This is the visible outer half of a serving robot's right pillar, as seen from its front, which hides a steel channel and a cable and is wiped daily. In millimetres from the robot's midplane, drive axle and floor, its face continues the body's skin, 223 out at height 391 and 196 at height 984, curving inward from 20 ahead on a radius that shrinks from 882 at height 391 to 855 at height 984; the pillar runs from 139 to 42 ahead of the axle, its foot sweeps back to 27 behind, the deck below ends at height 391 and rises behind the foot in a straight line from 17 behind at 391 to 27 behind at 422, with the lower corner rounded to a 24 radius, and a notch in the head above ends at 956 at the front edge and 984 from 113 ahead. The inner half meets it 6 inside the skin and offers screw seats 13 inside the skin at (−117, 936), (−51, 936), (−117, 798), (−121, 610), (−126, 405) and (−10, 415), given as rearward position and height; the channel reaches 212 out at the foot and 187 at the top. Yearly need: 1,000.

The face leans and curves and has to match its neighbours, so it is moulded, in ABS with a 2.5 mm wall, and painted with the rest of the body.

I make it a shallow dish with a 6 mm rim. That puts the joint to the inner half on the pillar's narrow sides and leaves the outer face unbroken. Eight cored bosses reach in to the seats and take thread-forming screws from the inner half, so no screw shows outside.

Two of the bosses, at (−51, 610) and (−51, 798), go beyond the six seats on offer. Those six hold the joint's rear edge only at heights 415 and 936, and over the 520 mm between them the thin moulding can bow and open the joint. With the two more, both edges have a screw at least every 205 mm. I ask the inner half's designer for two more seats to match, 13 inside the skin, with their screw wells run into its rear wall, because the slit left between them would be too thin to mould.

The cover is nearly 600 mm long. Warming by 20 degrees lengthens ABS by about 600 × 0.00008 × 20 = 1 mm, so I leave 0.6 mm at the foot and 1 mm at the top. Where it enters the head's notch, only the 2.5 mm outer wall continues, which keeps the space behind it free for the head.

CAD program (build123d, mm):

```python
"""Right outer cover."""

import math
from functools import cache
from build123d import *

THIN_WALL = 2.5
FAR = 300  # beyond the robot in plan
LEAN = 0.046  # inward, for each millimetre of height
HALF_WIDTH, WAIST_Y, SIDE_R, REAR_R = 241, -20, 900, 1500
BASE_PLAN = (0, -268, 274, 720, 88, 78)  # height at which it holds, front, rear, front radius, front and rear corner radii
HEAD_PLAN = (1000, -238, 258, 350, 98, 62)
PILLAR_X, PILLAR_Z, PILLAR_TOP, COVER_TOP, COVER_DEPTH = 174, 391, 956, 984, 6
COVER_GAP = (0.6, 1)  # below and above the pillar covers, for their shrinkage and warmth
PILLAR_FRONT_TOP = -138.5
PILLAR_REAR = -42
SWEEP_Z, SWEEP_R, SWEEP_FALL = 444, 85, 0.32
PILLAR_FOOT = ((17, PILLAR_Z, 24), (27, 422))
COVER_NOTCH = ((-131, PILLAR_TOP), (-113, COVER_TOP, 22))
COVER_SCREWS = ((-117, 936), (-51, 936), (-117, 798), (-121, 610), (-126, 405), (-10, 415), (-51, 798), (-51, 610))  # the last two keep the rear edge shut, and need seats in the inner cover


def outline(points, inset=0.0):
    """A closed wire through (u, v) or (u, v, corner radius), moved inward by inset."""
    spots = [Vector(p[0], p[1]) for p in points]
    hand = math.copysign(1, sum(a.cross(b).Z for a, b in zip(spots, spots[1:] + spots[:1])))
    corners = []
    for k, point in enumerate(points):
        come, go = (spots[k] - spots[k - 1]).normalized(), (spots[(k + 1) % len(spots)] - spots[k]).normalized()
        turn = math.atan2(come.cross(go).Z, come.dot(go))
        left = Vector(-come.Y - go.Y, come.X + go.X).normalized()
        tip = spots[k] + left * (hand * inset / math.cos(turn / 2))
        radius = point[2] - inset * hand * math.copysign(1, turn) if len(point) > 2 and point[2] else 0
        reach, bulge = radius * abs(math.tan(turn / 2)), math.copysign(radius * (1 / math.cos(turn / 2) - 1), turn)
        corners.append((tip - come * reach, tip + left * bulge, tip + go * reach) if radius > 0 else (tip,))
    edges = []
    for corner, following in zip(corners, corners[1:] + corners[:1]):
        if len(corner) == 3:
            edges.append(Edge.make_three_point_arc(*corner))
        if (following[0] - corner[-1]).length > 1e-6:
            edges.append(Edge.make_line(corner[-1], following[0]))
    return Wire(edges)


def drafted(points, levels, plane=Plane.XY):
    """The outline lofted through (height, inset) levels above a plane."""
    return Solid.make_loft([outline(points, inset).moved(plane.offset(height).location) for height, inset in levels], ruled=True)


def across(points, inset=0.0):
    """A (y, z) outline drawn right across the robot."""
    return Solid.extrude(Face(outline(points, inset).moved(Plane.YZ.offset(-FAR).location)), (2 * FAR, 0, 0))


def block(x=(-FAR, FAR), y=(-FAR, FAR), z=(0, 1200)):
    return Solid.make_box(x[1] - x[0], y[1] - y[0], z[1] - z[0], Plane((x[0], y[0], z[0])))


def peg(plane, d, length, draft=0.0):
    """A round that starts on a plane with diameter d and grows by its draft."""
    if not draft:
        return Solid.make_cylinder(d / 2, length, plane)
    return Solid.make_cone(d / 2, d / 2 + length * math.tan(math.radians(draft)), length, plane)


def facing(at, way):
    return Plane(at, z_dir=way)


def add_bosses(tips, screw, fill, room):
    """Cored bosses from their tips into the wall, for thread-forming screws."""
    add([peg(tip, 2 * screw, 40, 0.8) & fill for tip in tips])
    add([peg(tip, 0.82 * screw, 40, -0.5) & room for tip in tips], mode=Mode.SUBTRACT)


def plan(form, z, inset=0.0):
    """The skin's outline at a height: front arc, corners, side arcs, flat sides, rear corners and rear arc."""
    base, front, rear, front_r, corner_r, rear_corner_r = form
    half, inset = HALF_WIDTH - LEAN * base, inset + LEAN * (z - base)
    nose, flank, tail = Vector(0, front + front_r), Vector(half - SIDE_R, WAIST_Y), Vector(0, rear - REAR_R)
    a, b, d = front_r - corner_r, SIDE_R - corner_r, (flank - nose).length
    corner = nose + (flank - nose).normalized().rotate(Axis.Z, math.degrees(math.acos((a * a + d * d - b * b) / (2 * a * d)))) * a
    rear_corner = tail + Vector(half - rear_corner_r, math.sqrt((REAR_R - rear_corner_r) ** 2 - (half - rear_corner_r) ** 2))
    first, second, third, side = (corner - nose).normalized(), (corner - flank).normalized(), (rear_corner - tail).normalized(), Vector(1, 0)
    flip = lambda v: Vector(-v.X, v.Y, v.Z)
    arc = lambda centre, r, u, v: [centre + w.normalized() * (r - inset) + Vector(0, 0, z) for w in (u, u + v, v)]
    right = [arc(corner, corner_r, first, second), arc(flank, SIDE_R, second, side), arc(rear_corner, rear_corner_r, side, third)]
    right[2:2] = [[right[1][-1], right[2][0]]]
    runs = [arc(nose, front_r, flip(first), first), *right, arc(tail, REAR_R, third, flip(third)), *([flip(p) for p in run[::-1]] for run in right[::-1])]
    return Wire([Edge.make_three_point_arc(*run) if len(run) == 3 else Edge.make_line(*run) for run in runs])


@cache
def skin(inset=0.0, form=BASE_PLAN):
    heights = (880, 1200) if form == HEAD_PLAN else (-20, 1040)
    return Solid.make_loft([plan(form, z, inset) for z in heights], ruled=True)


def sweep_z(y):
    return SWEEP_Z - SWEEP_FALL * (y - PILLAR_REAR)


PILLAR = [(PILLAR_FRONT_TOP - 0.2, 360), (PILLAR_FRONT_TOP + 0.3, 1020), (PILLAR_REAR, 1020), (PILLAR_REAR, SWEEP_Z, SWEEP_R), (80, sweep_z(80)), (80, 360)]


def above_deck():
    return across([(-FAR, PILLAR_Z), *PILLAR_FOOT, (32, 440), (32, 1100), (-FAR, 1100)], COVER_GAP[0])


def outer_cover_body(inset=0.0):
    return drafted(PILLAR, [(PILLAR_X - 20, inset - 0.5), (PILLAR_X + 70, inset + 0.9)], Plane.YZ) & skin(inset)


def cover_notch(gap):
    """What the outer pillar cover takes out of the head."""
    return across([(-FAR, 300), (-FAR, PILLAR_TOP), *COVER_NOTCH, (60, COVER_TOP), (60, 300)], -gap)


def cover_wells(side=1):
    """Seats of the screws that join the pillar covers: each lies as far under the outer face."""
    face = lambda y, z: HALF_WIDTH - LEAN * z - min(y - WAIST_Y, 0) ** 2 / (2 * SIDE_R)
    return [facing((side * round(face(y, z) - 15), y, z), (-side, 0, 0)) for y, z in COVER_SCREWS]


@cache
def make_right_outer_cover():
    with BuildPart() as cover:
        add(outer_cover_body() - outer_cover_body(THIN_WALL))
        add(skin(COVER_DEPTH), mode=Mode.SUBTRACT)
        add(above_deck() & cover_notch(-COVER_GAP[1]), mode=Mode.INTERSECT)
        add(skin(THIN_WALL) & block(z=(PILLAR_TOP - COVER_GAP[1], 1100)), mode=Mode.SUBTRACT)
        add_bosses([seat.offset(-2).reverse() for seat in cover_wells()], 2.9, skin(1), skin(2))
    return cover.part


result = make_right_outer_cover()
```
